Backbone of a toy quadcopter. In mm: x sideways, y tailward from the middle, z from the ground.
- Motors: cans 8.5 x 20, up to 127 °C, air-cooled, upright at (±50,±50), front faces at z 39.2, thrust 0.35 N each. Two 0.7 leads run inboard from each.
- Feet: cups 16 across butt on it at z 35.5. One 1.4 screw each enters from z 22, 14.4 inboard, 37.5° from x. Landing: 17 N up one foot.
- Guards: one snaps round each cup. Its four barbs, 2.6 wide, reach up into this part to z 36.6, at ±40° and ±105° from outboard.
- Belly: 40 wide, y -50 to 46.4, meets it at z 24 from y -37 back. Screws at (±16.7,-34) pass into the cover above (the top shell), whose bosses, 3 across, come down to z 25 there; those at (±16.7,24) end here. One more at (0,29), from under the deck, holds the cover only.
- Circuit board: 30 x 56.5, top at z 28.3, screws (±12,-29), (±8.5,21.5). Corner radii 3; slots 2.2 wide in its sides at y ±16.8, in to x ±11.4, clear the ribs. The battery plug hangs under it at x 6.4, y -32.3 to -27.8, down to z 19.
- Battery: 28 wide, top z 24.8, enters from the tail.
- Button stem 1.8 at (0,4.5); lamp studs 1.3 at (±17.8,0) and (±17.8,±3.6); trim pegs 1.6 at (±16.6,14), (±9,42.8).
- 100,000 yearly.

Heat picks the material. ABS softens below 127 °C, so this is a heat-resistant PC-ABS with a Vicat point of 130 °C. That leaves 3 K, to be checked on samples. At this volume it is injection moulded in one piece, parted at the belly seam.

Five crush ribs grip each can with 0.16 mm of interference on the diameter at their tops. Air passes between them, and lips above them take the thrust.

Each arm is two upright walls in a V, 19.7 mm apart over their outer faces at the body. They draw without side cores. The landing gives 17 x 30 = 510 N mm at the body's side, so the walls grow from 1.15 mm to about 2 mm there, with ribs behind them. A 2.4 mm channel, open below, takes the leads.

The deck is 1.2 mm thick. Bosses under it carry the circuit board, and ribs stop 0.35 mm above the battery to hold it down. The four belly bosses reach 1 mm below the seam and locate the belly.

CAD program (build123d, mm):

```python
"""Frame."""

import functools
import math
from build123d import *

WALL, RIB_T, DRAFT, FINE, SHUT = 1.0, 1.2, 1.0, 0.6, 3.5  # FINE: draft of ribs and core pins; SHUT: where steel closes on steel
PLAY, STACK = 0.1, 0.3  # slip fit a side; gap that outlasts the tolerances of several mouldings in a row
BODY_SCREW_L = 6.0
TIP_ROOM = 0.5  # of a blind pilot hole beyond the screw
PILOT, CLEAR, BOSS, LEAD_IN = 1.1, 1.7, 3.0, 0.3
ROTOR, POD_TURN = 50.0, 37.5  # half the spacing of the rotors; how far each pod is turned from x
CORNERS = {"front left": (1, -1), "rear right": (-1, 1), "front right": (-1, -1), "rear left": (1, 1)}  # the first two turn clockwise
MOTOR_D = 8.5
MOTOR_TOP = 39.2
RIB_GRIP = 0.16
POD_SEAM = 35.5
POD_TOP = 40.4
DUCT_TOP = 32.3
DUCT_BEVEL = 0.8
FIN_AT, FIN_R, FIN_KNEE = 123, 9.8, 37.6
HEAD_R, HEAD_MOUTH, HEAD_ROUND = 8.0, 5.0, 0.8
LOBE_TOP, LOBE_ROOT, NECK_END, NECK_HALF = 39.2, 5.4, -11.2, 3.35
TAB_HALF = 2.0
CHEEK_END = -5.5
MOTOR_RIBS, RIB_Z, CRUSH_W, LIP_R = 5, 30.0, 0.5, 3.5  # crush ribs in the head, which run on down and centre the pod
POD_SCREW, POD_SCREW_Z, ARM_BOSS_TOP = -14.4, 22.0, 27.0
COLLAR_TOP = 36.6
BARBS = (40, -40, 105, -105)
BARB_W = 2.6
SEAM = 24.0
DECK = 31.6
DECK_T = 1.2
SIDE, FRONT, TAIL, NOSE = 20.0, -37.0, 46.4, -50.3
BODY_PLAN = [(SIDE, FRONT), (SIDE, 43), (17.3, TAIL)]
DECK_PLAN, DECK_SLOPE = [(15.3, -60), (15.3, 42.4), (14.1, 43.9)], 0.3  # flat of the deck, and the fall of its shoulders
RIM = [(FRONT, DECK), (-10, 33.8), (60, 33.8)]  # where the top shell meets the frame (y, z)
SHELL_EDGE = [(14.3, NOSE, 31.0), (18.6, -44.4, 31.7), (20.3, -38.2, 32.2), (20.7, -10, 34.3), (15.9, -3, 34.3), (11.6, 34.8, 34.3)]  # foot of the bevel
CROWN_Z = 39.2
TRIM_PEGS, PEG_D = [(16.6, 14), (-16.6, 14), (9, 42.8), (-9, 42.8)], 1.6
ARM_ROOT_IN, ARM_ROOT_OUT, ARM_TIP_HALF, ARM_WALL = 16.9, 36.6, 3.2, 1.15
ARM_TOP, ARM_BOTTOM, ARM_END_X = (31.3, 26.7), (22.0, 20.5), 42.5  # z at the body and at the pod
ARM_LAP, ARM_FLARE = 1.4, (1.1, 14.0)  # the walls run on over the shoulder, and thicken toward the body: by, over
ARM_RAMP = 7.0  # the outer wall's lower edge runs up to the seam, so that no step notches the root
ROOT_RIB_Y, ROOT_RIB_IN, TAIL_RIB_Y = 16.8, 12.0, 35.6  # ribs behind the arms' walls
CHANNEL_W, CHANNEL_Z = 2.4, 22.0  # lead channel under each arm
NOSE_SCREWS, TAIL_SCREWS = ([(s * 16.7, y) for s in (1, -1)] for y in (-34, 24))  # the front pair pass the frame and hold the top shell too
BELLY_SCREWS, SHELL_SCREW = NOSE_SCREWS + TAIL_SCREWS, (0, 29)
TOWER_D = 5.2
SOCKET_H = 1.0
WELL_Z = SEAM + WALL
DECK_WINDOWS = [(6, 11.5, -3.5, 8), (-6, 6, 21, 25.5)]
TAIL_VENT = 12.0
BUTTON_Y = 4.5
BUTTON_PLAY = 0.2
STEM_TIP = 1.8
STEM_BOSS = 6.5
STEM_BOSS_H = 0.8
LIGHT_X, LIGHT_PITCH, LIGHT_D = 17.8, 3.6, 1.3
GUIDE_Z = 27.8
BOARD_T = 0.8
BOARD_FRONT = -32.5
BOARD_BACK = 24.0
BOARD_Z = 27.5
BOARD_SCREWS = [(s * x, y) for x, y in ((12.0, -29.0), (8.5, 21.5)) for s in (1, -1)]
PACK_HALF = 14.0
PACK_TOP = 24.8
SOCKET_X = 6.4
BUTTRESS_W = 2.6
BUTTRESS_Z = 20.4
BAY_OVER = 0.35
BOARD_TOP = BOARD_Z + BOARD_T


def lean(height, angle=DRAFT):
    return abs(height) * math.tan(math.radians(angle))


def polar(r, angle):
    return r * math.cos(math.radians(angle)), r * math.sin(math.radians(angle))


def rect(x0, x1, y0, y1):
    return [(x0, y0), (x1, y0), (x1, y1), (x0, y1)]


def both_sides(half):
    """A whole outline from its +x half."""
    return [*half, *((-p[0], *p[1:]) for p in reversed(half))]


def inset(outline, by):
    """An anticlockwise outline with its edges moved inward, all alike or each by its own amount. Heights stay."""
    by = by if isinstance(by, list) else [by] * len(outline)
    lines = []
    for p, q, d in zip(outline, outline[1:] + outline[:1], by):
        n = Vector(p[1] - q[1], q[0] - p[0]).normalized()
        lines.append((n.X, n.Y, n.X * p[0] + n.Y * p[1] + d))
    return [((c * e - b * f) / (a * e - b * d), (a * f - c * d) / (a * e - b * d), *p[2:])
            for p, (a, b, c), (d, e, f) in zip(outline, lines[-1:] + lines, lines)]


def block(outline, z0, z1, angle=DRAFT):
    """The outline at z0, drawn to z1 with that draft; a negative draft widens it."""
    way = (0, 0, math.copysign(1, z1 - z0))
    with BuildPart() as body:
        with BuildSketch(Plane.XY.offset(z0)):
            Polygon(*(p[:2] for p in outline), align=None)
        extrude(amount=abs(z1 - z0), dir=way)
        if angle:
            draft(faces().filter_by(Axis.Z, reverse=True), Plane((0, 0, z0), z_dir=way), angle)
    return body.part


def turned(profile, arc=360):
    """A profile (r, z) revolved about z, evenly to both sides of +x."""
    with BuildPart() as body:
        with BuildSketch(Plane.XZ.rotated((0, 0, -arc / 2))):
            Polygon(*profile, align=None)
        revolve(axis=Axis.Z, revolution_arc=arc)
    return body.part


def peg(d, z0, z1, angle=DRAFT):
    """A round boss or core pin of diameter d at z0."""
    return turned([(0, z0), (d / 2, z0), (d / 2 - lean(z1 - z0, angle), z1), (0, z1)])


def slab(plane, profile, half):
    """A side view drawn out to both sides of its plane."""
    with BuildPart() as body:
        with BuildSketch(plane):
            Polygon(*profile, align=None)
        extrude(amount=half, both=True)
    return body.part


def pod_place(corner):
    sx, sy = CORNERS[corner]
    x, y = polar(1, POD_TURN)
    return Location((sx * ROTOR, sy * ROTOR, 0), (0, 0, math.degrees(math.atan2(sy * y, sx * x))))


def at_pod(x, y, z=0.0, corner="rear left"):
    return tuple((pod_place(corner) * Pos(x, y, z)).position)


def turns(*angles):
    return [Rot(0, 0, a) for a in angles]


@functools.cache
def roof(rise=0.0):
    """All that lies under the deck and its sloping shoulders."""
    depth = DECK - SEAM + 3
    return block(both_sides(DECK_PLAN), DECK + rise, DECK + rise - depth, -math.degrees(math.atan(1 / DECK_SLOPE)))


def under_rim():
    """All that lies under the top shell's edge, behind its cheeks."""
    return slab(Plane.YZ, [(FRONT - 0.15 - lean(DECK, SHUT), 0), (RIM[-1][0], 0), *RIM[:0:-1], (FRONT - 0.15, DECK)], 60)


@functools.cache
def hull(wall=0.0):
    """The frame's middle with the plinth for the top shell; with a wall, the room under its deck."""
    plinth = both_sides([(23, -45), (23, -13.3), *(p[:2] for p in SHELL_EDGE[-2:])])
    with BuildPart() as top:
        add(roof(-DECK_T * wall))
        add(block(inset(plinth, 0.4 + DECK_T * wall), SEAM, DECK - DECK_T * wall if wall else RIM[-1][1] + 1))
    with BuildPart() as body:
        add(block(inset(both_sides(BODY_PLAN), DECK_T * wall - lean(1)), SEAM - 1, CROWN_Z))
        add(top.part, mode=Mode.INTERSECT)
        if not wall:
            add(under_rim(), mode=Mode.INTERSECT)
            split(bisect_by=Plane.XY.offset(SEAM))
    return body.part


def arm_plan(inner=0.0, tip=0.0, outer=0.0, root=0.0):
    """The rear left arm from above, each side moved inward."""
    plan = [(SIDE, ARM_ROOT_IN), at_pod(NECK_END, -ARM_TIP_HALF)[:2], at_pod(NECK_END, ARM_TIP_HALF)[:2], (SIDE, ARM_ROOT_OUT)]
    return inset(plan, [inner, tip, outer, root])


def arm_gap(wall=ARM_WALL):
    """The room between the arm's walls, which thicken toward the body."""
    thicker, over = ARM_FLARE
    plain, knees, narrow = arm_plan(wall, -1, wall), arm_plan(wall, -1, wall, over), arm_plan(wall + thicker, -1, wall + thicker, -3)
    return [narrow[0], knees[0], *plain[1:3], knees[3], narrow[3]]


@functools.cache
def arm():
    """Two tapering walls in a V, with a web along the inner one that roofs the lead channel."""
    web_top, lip, low, belly = SEAM + WALL, ARM_WALL + CHANNEL_W, ARM_BOTTOM[1] - 2, SIDE + 0.15
    ramp = slab(Plane.XZ, [(belly, low), (belly + 2 * ARM_RAMP, low), (belly + 2 * ARM_RAMP, 2 * ARM_BOTTOM[0] - SEAM), (belly, SEAM)], 60)
    with BuildPart() as a:
        add(block(arm_plan(tip=-0.5, root=-ARM_LAP), SEAM, DECK + 1))
        add(block(arm_plan(tip=-0.5, root=-0.15), SEAM, low))
        add(block(arm_gap(), web_top, DECK + 2, -DRAFT), mode=Mode.SUBTRACT)
        add(block([*arm_plan(ARM_WALL, -1, ARM_WALL, -3)[:2], *arm_gap()[3:]], SEAM, low, -DRAFT), mode=Mode.SUBTRACT)
        add(block(arm_plan(lip + WALL, 7, 0, 1), SEAM, web_top, 0) & block(arm_gap(), SEAM, web_top, 0), mode=Mode.SUBTRACT)
        add(block([*arm_plan(lip, 7, 0, 1)[:2], *arm_plan(lip + WALL, 7, 0, 1)[1::-1]], SEAM, CHANNEL_Z, 0))
        side = [(SIDE, ARM_BOTTOM[0]), (ARM_END_X, ARM_BOTTOM[1]), (ARM_END_X, ARM_TOP[1]), (SIDE, ARM_TOP[0])]
        add(slab(Plane.XZ, inset(side, [0, -3, 0, -3]), 60), mode=Mode.INTERSECT)
        add(ramp & block(arm_plan(lip - WALL, -1, -1, -3), SEAM, low, 0), mode=Mode.SUBTRACT)
        add([block(rect(-SIDE, belly, -60, 60), SEAM, 0, 0), hull(WALL)], mode=Mode.SUBTRACT)
        with Locations(at_pod(POD_SCREW, 0)):
            add(peg(BOSS, SEAM, POD_SCREW_Z))
            add(peg(BOSS, SEAM, ARM_BOSS_TOP))
            add(peg(PILOT, POD_SCREW_Z, ARM_BOSS_TOP, FINE), mode=Mode.SUBTRACT)
    return a.part


def neck(wall=0.0):
    """The upright channel from the arm to the tower's head; with a wall, its inside."""
    half = NECK_HALF - 1.1 * wall
    with BuildPart() as body:
        add(block(rect(NECK_END - 1, -3 if wall else -4.6, -half, half), SEAM, POD_SEAM, DRAFT if wall else -DRAFT))
        split(bisect_by=Plane((NECK_END + 1.1 * wall, 0, SEAM), z_dir=(1, 0, -lean(1, SHUT))))
    return body.part


def lobe(wall=0.0):
    """The rounded hood of the head over the neck."""
    end, half = NECK_END + lean(POD_SEAM - SEAM, SHUT) + 1.1 * wall, NECK_HALF + lean(POD_SEAM - SEAM) - 1.5 * wall
    with BuildPart() as body:
        with BuildSketch(Plane.XY.offset(POD_SEAM)):
            root = half if wall else LOBE_ROOT
            Polygon((end, -half), (-3, -root), (-3, root), (end, half), align=None)
            if not wall:
                fillet(vertices().group_by(Axis.X)[0], 2.4)
        extrude(amount=LOBE_TOP - POD_SEAM - wall, taper=SHUT if wall else DRAFT)
        if not wall:
            fillet(edges().group_by(Axis.Z)[-1].filter_by(lambda e: e.center().X < -4), 0.6)
    return body.part


def barb_notches():
    """Room in the head's skirt for the guard's barbs."""
    notch = block(rect(HEAD_R - WALL - 0.3, HEAD_R + 1, -BARB_W / 2 - 0.2, BARB_W / 2 + 0.2), POD_SEAM, COLLAR_TOP + 0.3, SHUT)
    return [turn * notch for turn in turns(*BARBS)]


def motor_rib():
    """A crush rib with lead-ins for the motor and the pod at its foot, and at its top a lip that takes the motor's thrust."""
    crest, skirt, half = (MOTOR_D - RIB_GRIP) / 2, HEAD_R - WALL, RIB_T / 2
    with BuildPart() as rib:
        add(block([(crest, -CRUSH_W / 2), (crest + 0.4, -half), (skirt + 0.4, -half), (skirt + 0.4, half), (crest + 0.4, half), (crest, CRUSH_W / 2)], MOTOR_TOP, RIB_Z, FINE))
        add(block(rect(LIP_R, skirt + 0.4, -half, half), MOTOR_TOP, POD_TOP - LEAD_IN, 0))
        add(turned([(0, RIB_Z), (crest + 0.6, RIB_Z), (crest, RIB_Z + 1.2), (0, RIB_Z + 1.2)]), mode=Mode.SUBTRACT)
        add(turned([(skirt - 0.6, RIB_Z), (HEAD_R, RIB_Z), (HEAD_R, POD_SEAM), (skirt, POD_SEAM), (skirt - 0.1, RIB_Z + 0.8)]), mode=Mode.SUBTRACT)
    return rib.part


@functools.cache
def tower():
    """The head that closes the pod and grips the bare motor by five ribs. The propeller's wash goes in round the hub, down the can between the ribs and out by the pod's duct."""
    skirt, ceiling = HEAD_R - WALL, POD_TOP - WALL
    with BuildPart() as cheeks:
        add(block(rect(NECK_END, CHEEK_END, -NECK_HALF, NECK_HALF), SEAM, ARM_BOTTOM[1]))
        add(block(rect(NECK_END - 1, 0, 1.1 - NECK_HALF, NECK_HALF - 1.1), SEAM, ARM_BOTTOM[1], -DRAFT), mode=Mode.SUBTRACT)
    with BuildPart() as tab:
        add(block(rect(NECK_END - 0.7, NECK_END + 0.8, -TAB_HALF, TAB_HALF), SEAM + WALL / 2, DUCT_TOP))
        chamfer(edges().group_by(Axis.Z)[-1].sort_by(Axis.X)[0], DUCT_BEVEL)
    with BuildPart() as t:
        add(peg(2 * HEAD_R, POD_SEAM, POD_TOP))
        fillet(edges().sort_by(Axis.Z)[-1], HEAD_ROUND)
        add([lobe(), neck(), tab.part])
        fin = [(skirt - 1, POD_SEAM), (FIN_R - 0.15, POD_SEAM), (FIN_R - 0.2, FIN_KNEE), (HEAD_R - 0.6, POD_TOP - 0.4), (skirt - 1, POD_TOP - 0.4)]
        with BuildPart(mode=Mode.PRIVATE) as one_fin:
            add(slab(Plane.XZ, fin, 1))
            add(block(rect(0, 12, -0.6, 0.6), POD_SEAM, POD_TOP), mode=Mode.INTERSECT)
        with Locations(*turns(FIN_AT, -FIN_AT)):
            add(one_fin.part)
        half = NECK_HALF + lean(POD_SEAM - SEAM)
        add(peg(2 * skirt, POD_SEAM, ceiling) - block(rect(-HEAD_R, 0, -half, half), POD_SEAM, ceiling, -DRAFT), mode=Mode.SUBTRACT)
        add([neck(WALL), lobe(WALL)], mode=Mode.SUBTRACT)
        add(barb_notches(), mode=Mode.SUBTRACT)
        add(cheeks.part)
        add(turned([(0, SEAM), (HEAD_MOUTH + lean(POD_TOP - SEAM), SEAM), (HEAD_MOUTH, POD_TOP - LEAD_IN), (HEAD_MOUTH + LEAD_IN, POD_TOP), (0, POD_TOP)]), mode=Mode.SUBTRACT)
        with PolarLocations(0, MOTOR_RIBS):
            add(motor_rib())
    return t.part


def bay_mouth():
    """The battery's way in at the tail."""
    return block(rect(-PACK_HALF - 0.6, PACK_HALF + 0.6, TAIL - 3, TAIL + 3), PACK_TOP + BAY_OVER, SEAM - 1, -SHUT)


def root_rib(inner, y):
    """A rib behind an arm's wall, from x = inner to the side, where it comes down to the seam. It holds the battery down too."""
    half, z, beside = RIB_T / 2, PACK_TOP + BAY_OVER, PACK_HALF + 0.6
    with BuildPart() as rib:
        add(block(rect(inner, SIDE, y - half, y + half), SEAM, DECK, -FINE))
        add(slab(Plane.XZ, [(-1, SEAM), (beside + 3, SEAM), (beside, z), (-1, z)], 60), mode=Mode.SUBTRACT)
        if inner:  # a lead-in for the battery's nose
            add(slab(Plane.YZ, [(y, z), (y + 2 * half, z), (y + 2 * half, z + 2 * half)], beside), mode=Mode.SUBTRACT)
    return [rib.part, rib.part.mirror(Plane.YZ)]


def wells():
    """Room for the top shell's two long bosses."""
    r = BOSS / 2 + PLAY
    mouth = r + lean(DECK - WELL_Z, FINE)
    return [Pos(x, y) * turned([(0, WELL_Z), (r, WELL_Z), (mouth, DECK - LEAD_IN), (mouth + LEAD_IN, DECK), (mouth + LEAD_IN + 0.1, CROWN_Z), (0, CROWN_Z)]) for x, y in NOSE_SCREWS]


def light_points(side=1):
    return [(side * LIGHT_X, k * LIGHT_PITCH) for k in (-1, 0, 1)]


ceiling = DECK - DECK_T
tray = inset(both_sides([(SHELL_EDGE[2][0], -45), *(p[:2] for p in SHELL_EDGE[3:])]), 2.0)
with BuildPart() as fittings:
    with Locations(*BOARD_SCREWS):
        add(peg(BOSS + 0.4, DECK, BOARD_TOP))
    with Locations(*BELLY_SCREWS):
        add(peg(BOSS, SEAM - SOCKET_H, DECK, -DRAFT))
    for x, y in TAIL_SCREWS:
        add(block(rect(*sorted((x, math.copysign(SIDE, x))), y - RIB_T / 2, y + RIB_T / 2), SEAM, DECK, -FINE))
    for x, y in NOSE_SCREWS:
        add([Pos(x, y) * peg(TOWER_D, SEAM, DECK, -FINE), block(rect(*sorted((x, math.copysign(SIDE, x))), FRONT, y), SEAM, DECK, -FINE)])
    for x in (-5.5, 5.5):  # ribs that hold the battery down
        add(block(rect(x - RIB_T / 2, x + RIB_T / 2, BOARD_BACK + 3, TAIL), PACK_TOP + BAY_OVER, DECK, -FINE))
    add([*root_rib(0, TAIL_RIB_Y), *root_rib(ROOT_RIB_IN, ROOT_RIB_Y), *root_rib(ROOT_RIB_IN, -ROOT_RIB_Y)])
    with Locations(*TRIM_PEGS):
        add(peg(PEG_D + 2.2, ceiling - 1.5, DECK, 0))
    add(hull(WALL / 2), mode=Mode.INTERSECT)
with BuildPart() as frame:
    add(hull())
    add(hull(WALL), mode=Mode.SUBTRACT)
    front_left = arm().mirror(Plane.XZ)
    add([arm(), front_left, arm().mirror(Plane.YZ), front_left.mirror(Plane.YZ)])
    add(block(tray, DECK, CROWN_Z, -DRAFT), mode=Mode.SUBTRACT)
    add(fittings.part)
    add(block(rect(SOCKET_X - BUTTRESS_W / 2, SOCKET_X + BUTTRESS_W / 2, FRONT + WALL / 2, BOARD_FRONT - STACK), BUTTRESS_Z, ceiling, -FINE))  # it backs the battery plug
    with Locations(SHELL_SCREW):
        add(peg(TOWER_D, DECK, DECK + SOCKET_H, 0))
        add([peg(BOSS + 2 * PLAY, DECK, DECK + SOCKET_H, -8), peg(CLEAR, ceiling, DECK, 0), peg(CLEAR + LEAD_IN, ceiling, ceiling + LEAD_IN / 2, 45)], mode=Mode.SUBTRACT)
    with Locations(*BOARD_SCREWS):
        add(peg(PILOT, BOARD_TOP, DECK, 0), mode=Mode.SUBTRACT)
    with Locations((0, BUTTON_Y)):
        add(peg(STEM_BOSS, DECK, DECK + STEM_BOSS_H, 30))
        add(peg(STEM_TIP + 2 * BUTTON_PLAY, ceiling, DECK + STEM_BOSS_H, 0), mode=Mode.SUBTRACT)
    tail = SHELL_EDGE[-1][1]
    add(block(rect(-TAIL_VENT / 2, TAIL_VENT / 2, tail - 2.5, tail + 1), DECK, CROWN_Z, -SHUT), mode=Mode.SUBTRACT)
    with Locations(*TAIL_SCREWS):
        add(peg(PILOT, SEAM - SOCKET_H, SEAM - SOCKET_H - WALL + BODY_SCREW_L + TIP_ROOM, FINE), mode=Mode.SUBTRACT)
    with Locations(*NOSE_SCREWS):
        add(peg(CLEAR, SEAM - SOCKET_H, WELL_Z, 0), mode=Mode.SUBTRACT)
    with Locations(*TRIM_PEGS):
        add(peg(PEG_D + 2 * PLAY, ceiling - 3, DECK + 1, 0), mode=Mode.SUBTRACT)
    with Locations(*light_points(1), *light_points(-1)):
        add(peg(LIGHT_D + 2 * PLAY, GUIDE_Z, DECK, 0), mode=Mode.SUBTRACT)
    with BuildSketch(Plane.XY.offset(ceiling)):
        for window in DECK_WINDOWS:
            Polygon(*rect(*window), align=None)
        fillet(vertices(), 1.0)
    extrude(amount=DECK_T, mode=Mode.SUBTRACT)
    add([bay_mouth(), *wells()], mode=Mode.SUBTRACT)
    with Locations(*map(pod_place, CORNERS)):
        add(tower())

result = frame.part
```
